A small gearmotor turns a shaft through a coupling, and this part holds it in line. The origin is the motor's axis, x outward and y up, in mm.

1. Motor: 25 across, 100 g, with a 7 mm pilot and two M3 threads at (±8.5, 0) in its front face. Its shaft stands out 12 and must enter the coupling by at least 6.
2. The part rests on the rear ends of two M4-threaded posts at (-19, -8) and (-2, -19). Its screws go in from behind, beside the motor, with heads 7 across.
3. The coupling, 16 across, turns in front. It ends 2 before the posts' ends.
4. Torque reaches 0.16 N m in both directions.
5. The inner corner of a shell, radius 50, is centred at (-8, -35.7).

175 a year; the coupling forgives small errors of alignment.

A flat plate between motor and posts does the job, cut by laser from 3 mm stainless steel. With the 2 mm gap to the coupling, that thickness leaves 12 - 3 - 2 = 7 mm of shaft inside it.

The motor's screws lie at 8.5 mm radius, right at the coupling's rim, where a cap screw's head, 3 mm high, would rub. They are countersunk into the front face. A 7.3 mm hole centres the motor by its pilot.

The posts stand to one side and below, and their screw heads clear the motor by 3 mm or more. They are 20.2 mm apart, so 0.16 N m puts only 8 N on each.

The outline wraps closely round these five holes with rounded corners. Its upper outer edge slopes away to stay inside the shell's corner.

The part in build123d (millimetres):

```python
"""Motor bracket."""

from build123d import *

CLEAR_M3 = 3.4
CLEAR_M4 = 4.5
SINK_M3 = 6.72
MOTOR_PILOT = 7
MOTOR_HOLES = 17
MOTOR_POSTS = [(-19, -8), (-2, -19)]
BRACKET_T = 3
MOTOR_OUTLINE = [(-25, -13, 4), (-25, -2, 6), (-9, 11, 8), (5, 11, 6), (14, 3, 6), (14, -10, 6), (3, -25, 4), (-9, -25, 4)]


def outline(corners):
    """A face through corners (x, y) or (x, y, radius)."""
    with BuildSketch(mode=Mode.PRIVATE) as shape:
        with BuildLine():
            Polyline([c[:2] for c in corners], close=True)
        make_face()
        for x, y, *radius in corners:
            if radius:
                fillet(shape.vertices().sort_by_distance((x, y, 0))[0], radius[0])
    return shape.sketch


shape = outline(MOTOR_OUTLINE)
with BuildPart() as bracket:
    with BuildSketch():
        add(shape)
        Circle(MOTOR_PILOT / 2 + 0.15, mode=Mode.SUBTRACT)
        with Locations(MOTOR_POSTS):
            Circle(CLEAR_M4 / 2, mode=Mode.SUBTRACT)
    extrude(amount=BRACKET_T)
    with Locations((0, 0, BRACKET_T)), GridLocations(MOTOR_HOLES, 0, 2, 1):
        CounterSinkHole(CLEAR_M3 / 2, SINK_M3 / 2, counter_sink_angle=90)

result = bracket.part
```
